Datum: the front face of a robot's optics tower, at its middle; x forward, y to the left, z from the tower's top edge.

- Holds two cameras out in front of the tower, one standing and one hanging.
- Tower: 4 mm plate with M4 threads at y ±50, z -22.
- Depth camera, 0.65 kg: stands at the level of the tower's top, centred at x 75, y 40. M6 thread in its base at x 52, y 40.
- Stereo camera, 0.2 kg: hangs below at x 85, y -25, by a central M6 thread in a 30 mm foot.
- The view should tilt by less than 0.2° under the cameras' weight.
- Oily air, wiped clean. 20 a year.

An angle of 2 mm stainless 304, laser cut and bent once, does the whole job and needs no paint.

The shelf reaches 115 mm out, enough for the hanging camera's foot, whose front edge lies at 100 mm. It is 144 mm wide. The depth camera's base overhangs one side, which does no harm because its screw lies well within the sheet.

The load at the bend is 6.4 N x 75 mm + 2 N x 85 mm = 650 N mm. Over a section modulus of 96 mm³ that is 7 MPa. With the flange's own bending above its screws, the shelf tilts by about 0.11°, so it needs no gusset, which would be in the way of the hanging camera.

The flange turns down 34 mm against the tower, with two 4.5 mm holes for its M4 threads. Two 6.6 mm holes take the cameras' screws, one from below and one from above. The front corners are rounded by 8 mm, as people pass at that height.

The part in build123d (millimetres):

```python
"""Camera shelf. Here z is counted from the floor, and the tower's top edge lies at z = 1016."""

from math import acos, sin, tan
from types import SimpleNamespace
from build123d import *

CLEAR = {2.5: 2.9, 3: 3.4, 4: 4.5, 5: 5.5, 6: 6.6, 8: 9, 10: 11, 12: 13.5}
TRAY = SimpleNamespace(rear=-243, front=535, half=312, top=620, low=584, t=2, ribs=(66, 256), slot=(-180, 50, -280, -222, 28), spacers=[(x, y) for x in (-215, 240) for y in (-282, 282)])
TOWER = SimpleNamespace(t=4, outline=[(315, 618), (315, 668), (240, 968, 12), (82, 1016, 20)], rear=338, steps=[(180, 712), (88, 896), (14, 1003)], rail_z=815,
                        shelf_z=803, yoke_z=655, cable_holes=[(0, 755), (40, 860)], edging=(20, 105), riser_holes=[(0, 32)], foot_holes=[(-70, 10), (70, 10)])


def polygon(points):
    """A flat face through the corners; a third number rounds that corner, or chamfers it if negative."""
    corners, edges = [], []
    for a, b, c in zip(points[-1:] + points[:-1], points, points[1:] + points[:1]):
        p, r = Vector(*b[:2]), b[2] if len(b) > 2 else 0
        u, v = (Vector(*a[:2]) - p).normalized(), (Vector(*c[:2]) - p).normalized()
        half = acos(max(-1, u.dot(v))) / 2
        back = r / tan(half) if r > 0 else -r
        corners.append((p + u * back, p + (u + v).normalized() * (r / sin(half) - r) if r > 0 else None, p + v * back))
    for (start, crown, end), following in zip(corners, corners[1:] + corners[:1]):
        if (end - start).length > 1e-6:
            edges.append(Edge.make_line(start, end) if crown is None else Edge.make_three_point_arc(start, crown, end))
        if (following[0] - end).length > 1e-6:
            edges.append(Edge.make_line(end, following[0]))
    face = Face(Wire(edges))
    return face if face.normal_at().Z > 0 else -face


def disc(d, at=(0, 0)):
    return Face(Wire.make_circle(d / 2, Plane((*at, 0))))


def strip(points, t):
    """The section of a sheet that lies to the left of the line through the points, bent with an inside radius of 1.5 t."""
    ways = [(Vector(*b) - Vector(*a)).normalized() for a, b in zip(points, points[1:])]
    near, far = [], []
    for p, u, v in zip(points, ways[:1] + ways, ways + ways[-1:]):
        turn = u.cross(v).Z
        q = Vector(*p) + Vector(-u.Y - v.Y, u.X + v.X) * (t / (1 + u.dot(v)))
        radii = (0, 0) if abs(turn) < 1e-6 else (2.5 * t, 1.5 * t) if turn > 0 else (1.5 * t, 2.5 * t)
        near.append((*p, radii[0]))
        far.append((q.X, q.Y, radii[1]))
    return polygon(near + far[::-1])


def pad(faces, start, end, plane=Plane.XY, mode=Mode.ADD):
    """Extrudes flat faces, laid on the plane, between two heights over it."""
    faces = faces if isinstance(faces, list) else [faces]
    extrude([plane.offset(start) * f for f in faces], amount=end - start, dir=plane.z_dir, mode=mode)


def pocket(faces, start, end, plane=Plane.XY):
    pad(faces, start, end, plane, Mode.SUBTRACT)


def near(y):
    """A face that looks to -y, with axes x and z."""
    return Plane((0, y, 0), (1, 0, 0), (0, -1, 0))


def ahead(x):
    """A face that looks to +x, with axes y and z."""
    return Plane((x, 0, 0), (0, 1, 0), (1, 0, 0))


def moved(points, by):
    return [(x + by[0], y + by[1]) for x, y in points]


TOWER_TOP = TOWER.outline[-1][1]
SHELF_BOLTS, YOKE_BOLTS, MAST_BOLTS = ([(-y, z), (y, z)] for y, z in ((60, TOWER.shelf_z - 16), (45, TOWER.yoke_z), (50, TOWER_TOP - 22)))


def angle_bracket(z, drop, reach, half, bolts):
    """A shelf on the tower's front, with its flange turned down."""
    pad(strip([(reach, z), (0, z), (0, z - drop)], TRAY.t), -half, half, near(0))
    pad(polygon([(0, -half), (reach, -half, 8), (reach, half, 8), (0, half)]), z - drop, z, mode=Mode.INTERSECT)
    pocket([disc(CLEAR[4], q) for q in bolts], 0, TRAY.t, ahead(0))


DEPTH_CAMERA, DEPTH_CAMERA_SCREWS, FRONT_CAMERA = (75, 40), [(-23, 0)], (85, -25)

with BuildPart() as p:
    angle_bracket(TOWER_TOP, 34, 115, 72, MAST_BOLTS)
    pocket([disc(CLEAR[6], q) for q in (*moved(DEPTH_CAMERA_SCREWS, DEPTH_CAMERA), FRONT_CAMERA)], TOWER_TOP - TRAY.t, TOWER_TOP)

result = p.part
```
